A removable cover closes a 180 × 160 service opening in a robot's 3 mm plastic side wall. Its four M5 screws stand on a rectangle 204 wide and 130 high, centred on the opening, and need lasting metal threads behind the wall. The screws are tightened to 1 N m and undone at every service, when nobody can reach behind the wall to hold a nut. The opening must stay fully clear. Each robot needs one such part at the left and one at the right of the opening, 80 a year in all.

Two screws on each side lie 130 apart, so one strip can hold both threads at their exact spacing. A single strip also can't turn when a screw is tightened, as a loose nut would.

I cut it from 2 mm 5052 aluminium, 150 × 20 with 4 mm corners. Two 6.4 mm holes take M5 clinch nuts, since 2 mm of aluminium is too thin for a thread that is used often.

The screws stand 12 outside the opening's edge. With a width of 20 the strip stays 2 clear of the opening, and still has a broad face for bonding to the wall. The bond only keeps the strip in place while the screws are out. Once they are tight, they clamp wall and cover against the metal.

The part in build123d (millimetres):

```python
"""Nut strip."""

import math
from functools import cache
from build123d import *

SHEET = 2
CLINCH_HOLE = {5: 6.4, 6: 8.7}
SERVICE_BOLTS = (204, 130)
NUT_STRIP = 20
UP = (0, 0, 1)
BEHIND = (1, 0, 0)
RIGHT = (0, 1, 0)
SIDES = (-1, 1)
ADD = Mode.ADD
CUT = Mode.SUBTRACT


def outline(points):
    """A face in XY within the points, with their corners rounded."""
    corners, ends, edges = [Vector(p[0], p[1]) for p in points], [], []
    for k, p in enumerate(points):
        here, radius = corners[k], p[2] if len(p) > 2 else 0
        a, b = (corners[k - 1] - here).normalized(), (corners[(k + 1) % len(points)] - here).normalized()
        half = math.acos(max(-1, min(1, a.dot(b)))) / 2
        run = radius / math.tan(half)
        ends.append((here + a * run, here + (a + b).normalized() * (radius / math.sin(half) - radius) if radius else None, here + b * run))
    for before, (start, middle, end) in zip(ends[-1:] + ends, ends):
        if (start - before[2]).length > 1e-6:
            edges.append(Edge.make_line(before[2], start))
        if middle is not None:
            edges.append(Edge.make_three_point_arc(start, middle, end))
    return Face(Wire(edges))


def oblong(us, vs, radius=0):
    (u0, u1), (v0, v1) = sorted(us), sorted(vs)
    return [(u0, v0, radius), (u1, v0, radius), (u1, v1, radius), (u0, v1, radius)]


def span(size, middle=0):
    return middle - size / 2, middle + size / 2


def at(point, way=UP, x_dir=None):
    """A place whose z points along way."""
    return Plane(origin=point, z_dir=way, x_dir=x_dir or (RIGHT if abs(way[0]) > 0.5 else BEHIND)).location


def on(points, z, way=UP, frame=Location()):
    return [frame * at((x, y, z), way) for x, y in points]


def prism(points, plane, start, end, edge=0):
    """The outline on a plane, from start to end along its normal, with the edges of both ends rounded."""
    start, end = sorted((start, end))
    solid = Solid.extrude(plane.offset(start) * outline(points), plane.z_dir * (end - start))
    ends = [face for face in solid.faces() if face.geom_type == GeomType.PLANE and abs(face.normal_at().dot(plane.z_dir)) > 0.999]
    return solid.fillet(edge, [e for face in ends for e in face.edges()]) if edge else solid


def upright(points, zs, mode=ADD, edge=0):
    """Feature: a plan outline (x, y) between two heights."""
    add(prism(points, Plane.XY, *zs, edge), mode=mode)


def block(xs, ys, zs, mode=ADD, radius=0):
    upright(oblong(xs, ys, radius), zs, mode)


def rounds(places, d, zs, mode=ADD):
    """Feature: a cylinder at each place, between two heights along its z."""
    low, high = sorted(zs)
    add([place * Solid.make_cylinder(d / 2, high - low, Plane.XY.offset(low)) for place in places], mode=mode)


def holes(places, d, zs):
    rounds(places, d, zs, CUT)


@cache
def make_nut_strip():
    """Lies behind the shell with two clinch nuts, so that the service cover's screws turn in metal."""
    with BuildPart() as backing:
        block(span(NUT_STRIP), span(SERVICE_BOLTS[1] + NUT_STRIP), (0, SHEET), radius=4)
        holes(on([(0, side * SERVICE_BOLTS[1] / 2) for side in SIDES], 0), CLINCH_HOLE[5], (0, SHEET))
    return backing.part


result = make_nut_strip()
```
